The aluminium side rails of a conveyor have a T-slot along their outer faces, with screw heads inside. Design the strip that closes it on the 430 mm long infeed rails.

- Slot: mouth 8.2 mm wide between lips that end 4.5 mm below the rail's face. Under the lips it is 20 mm wide.
- Round the mouth the face is recessed by 1 mm, over a width of 15.4 mm.
- At four places the lips are cut away by 12 mm holes, which must be covered too.
- The screw heads come up to 8.9 mm below the face.
- A hinge plate lies flat on the rail over the first 122 mm, so nothing may stand out.
- It must go in by hand and stay in when the machine is wheeled about.
- Dry, dusty halls.
- 600 strips a year. The machine's other rails have the same slot and need another 4 m of cover each time.

With the other rails, each machine takes 4.8 m of this cover, about 1,450 m a year. One extruded PVC section, cut to length, supplies it all, and PVC is springy enough to snap in.

The cap is 15 mm wide and 0.8 mm thick. Its top lies 0.2 mm below the rail's face, and it overlaps the 12 mm holes by 1.5 mm on each side.

Two legs, 1 mm thick, stand 8.1 mm apart over their outsides and centre the strip in the 8.2 mm mouth. Below the lips each has a barb, 8.9 mm across the pair, so each leg bends in by 0.35 mm on its way through and then hooks behind its lip. The tips taper to 7.5 mm and find the mouth by themselves.

The legs end 6.7 mm below the rail's face, 2.2 mm above the screw heads.

The section has 0.2 mm of play in height: the cap is that much thinner than the recess is deep, and the barbs' shoulders, 3.7 mm below its underside, lie that much deeper than the lips' ends. Extruded PVC easily varies by 0.1 mm. With a 1 mm cap and shoulders at 3.5 mm there is no play, so a cap can stand out and hold the hinge plate off the rail, or a barb can stick in the mouth without hooking.

The model, in build123d:

```python
"""Infeed strip."""

from build123d import *

MOUTH = 8.2
SIDE_SLOT = (4.5, 20, 12.25, 11)  # slot I8: lip, width under it, depth, width of the floor
STRIP_W = 15
STRIP_T = 0.8  # the recess is 1 deep; the 0.2 that the cap leaves goes to the legs, so that the barbs hook with play
INFEED_RAIL = (63, 493)
SIDES = (-1, 1)  # the two legs


def span(x0, x1, y0, y1, radius=0, mode=Mode.ADD):
    """A rectangle by its edges, in the open sketch."""
    with Locations(((x0 + x1) / 2, (y0 + y1) / 2)):
        if radius:
            RectangleRounded(abs(x1 - x0), abs(y1 - y0), radius, mode=mode)
        else:
            Rectangle(abs(x1 - x0), abs(y1 - y0), mode=mode)


def outline(*points, mode=Mode.ADD):
    """A polygon in the open sketch."""
    area = sum(a[0] * b[1] - a[1] * b[0] for a, b in zip(points, points[1:] + points[:1]))
    Polygon(*(points if area > 0 else points[::-1]), align=None, mode=mode)


def strip_section(width=STRIP_W, grip=SIDE_SLOT[0] - STRIP_T):
    """A slot cover: a cap on z = 0, and two barbed legs that snap under the lips."""
    leg = MOUTH / 2 - 0.05
    with BuildSketch() as section:
        span(-width / 2, width / 2, 0, STRIP_T)
        for s in SIDES:
            outline((s * (leg - 1), 0), (s * leg, 0), (s * leg, -grip), (s * (leg + 0.4), -grip), (s * (leg - 0.3), -grip - 2), (s * (leg - 1), -grip - 2))
    return section.sketch


ends = INFEED_RAIL
section = strip_section

with BuildPart() as cover:
    extrude(Plane.YZ * section(), amount=(ends[1] - ends[0]) / 2, both=True)

result = cover.part
```
